On the wearer's side of each hip and knee of an exoskeleton, a needle bearing and the end of its pin lie open. Design the cover. Heights are from the flat outer face of the joint's cheek.
- Cheek: round end of radius 26 about the joint's axis, with M3 threads on an 18 radius at 30, 150 and 270 degrees.
- Bearing cup: 26 across, stands out 2.1, and must not creep out of its seat.
- Pin: 20 across, ends at 2.0 and turns. A countersunk screw lies flush in it, 17.9 across its head, and must stay reachable.
- The wearer's leg is close: no more than 5 mm in height with all fasteners, and no sharp edge. At the hip a foam pad is glued on.
- 40 a year, indoors.

The cover is a flat ring of 6061, 44 outside and 3 thick. With button heads of 1.65 it stands 4.65 off the cheek, and its outer edge is chamfered for the wearer's sake. The bore's edge on the wearer's side, left square, would miss the call for no sharp edge. It has a chamfer of 0.3, which leaves 0.5 of the lip's 0.8 straight.

A recess of 26.1, 2.2 deep, drops over the bearing. The cup stands out 2.1, so it can creep only 0.1 before it meets the lip, while the ring itself seats on the cheek. The lip is 0.8 thick and leaves 0.2 above the turning pin.

The bore is 18: less than the pin's 20, so the needles stay covered, and just more than the 17.9 screw head, which can be tightened or taken out with the ring in place. At the hip the foam pad must be peeled off first.

The three 3.4 holes have 3.2 of metal toward the recess and 2.3 toward the rim. It is turned from bar and drilled in a jig.

CAD program (CadQuery, mm):

```python
"""Bearing ring."""

import math
import cadquery as cq

BEARING_D = 26
CAP_D = 44
CAP_SCREWS = [(18 * math.cos(math.radians(a)), 18 * math.sin(math.radians(a))) for a in (30, 150, 270)]
RING_T, RING_BORE, RECESS_D, RECESS_H = 3, 18, BEARING_D + 0.1, 2.2  # the ring seats on the cheek, and its recess clears the bearing's end by 0.1


def turned(*profile):
    """A lathe profile of (diameter, z), revolved about z."""
    points = [(d / 2, z) for d, z in profile]
    return cq.Workplane("XZ").polyline(points).close().revolve(360, (0, 0), (0, 1))


def cap_profile(height, edge):
    return [(CAP_D, 0), (CAP_D, height - edge), (CAP_D - 2 * edge, height)]


RING_OUT = cap_profile(RING_T, 0.5)
RECESS = [(RECESS_D, RECESS_H), (RECESS_D, 0.3), (RECESS_D + 0.6, 0)]

# the bore is chamfered 0.3 toward the wearer's leg
ring = turned(*RING_OUT, (RING_BORE + 0.6, RING_T), (RING_BORE, RING_T - 0.3), (RING_BORE, RECESS_H), *RECESS)
ring = ring.faces(">Z").workplane(origin=(0, 0, RING_T)).pushPoints(CAP_SCREWS).hole(3.4)

result = ring
```
